A nut at the tail of a servo motor's shaft clamps the rotor of the angle sensor. This part passes the clamping force on to the rear bearing and sets the distance between the two.

- Gap to fill: 4.5 mm, from the bearing's inner ring (10 mm bore, 15.1 mm outside) to the sensor rotor (9.52 mm bore, 21 mm outside).
- Shaft inside it: 10.01 mm, stepping down to 9.5 mm just before the sensor.
- It turns inside a fixed wall bored to 22 mm and must not touch the bearing's seal.
- Clamping force: allow 5 kN.
- Up to 3,900 rpm, dry, warm air.
- 2,000 a year.

A plain ring does this, turned from free-cutting steel bar and zinc plated against rust.

The outside is 14 mm. That is 0.55 mm a side smaller than the bearing's inner ring, so the spacer presses only on the part that turns and keeps off the seal. It also clears the fixed wall by 4 mm.

The bore is 10.1 mm, so it slips over the journal by hand and bridges the step to the smaller sensor seat.

With 0.3 mm chamfers on all edges, each end face keeps about 51 mm². At 5 kN that is 98 MPa, well within the steel. The length, 4.5 mm, is the size to hold, with the two faces parallel; a tilted face would bend the shaft's tail and make the sensor run out.

CAD program (CadQuery, mm):

```python
"""Resolver spacer."""

import cadquery as cq

FLANGE_T = 9
HOUSING_L = 139
REAR_X = FLANGE_T + HOUSING_L
EDGE_BREAK = 0.3
REAR_BEARING = (10, 26, 8, 15.1, 4.76)
SPACER_D, SPACER_BORE = 14, 10.1
REAR_BEARING_AT, RESOLVER_AT = 5.5, 18
REAR_BEARING_X, RESOLVER_X = REAR_X + REAR_BEARING_AT, REAR_X + RESOLVER_AT
SPACER_X = REAR_BEARING_X + REAR_BEARING[2]

bore = SPACER_BORE
outside = SPACER_D
length = RESOLVER_X - SPACER_X
edge = EDGE_BREAK

result = (
    cq.Workplane("XY")
    .circle(outside / 2)
    .circle(bore / 2)
    .extrude(length)
    .faces("<Z or >Z")
    .edges()
    .chamfer(edge)
)
```
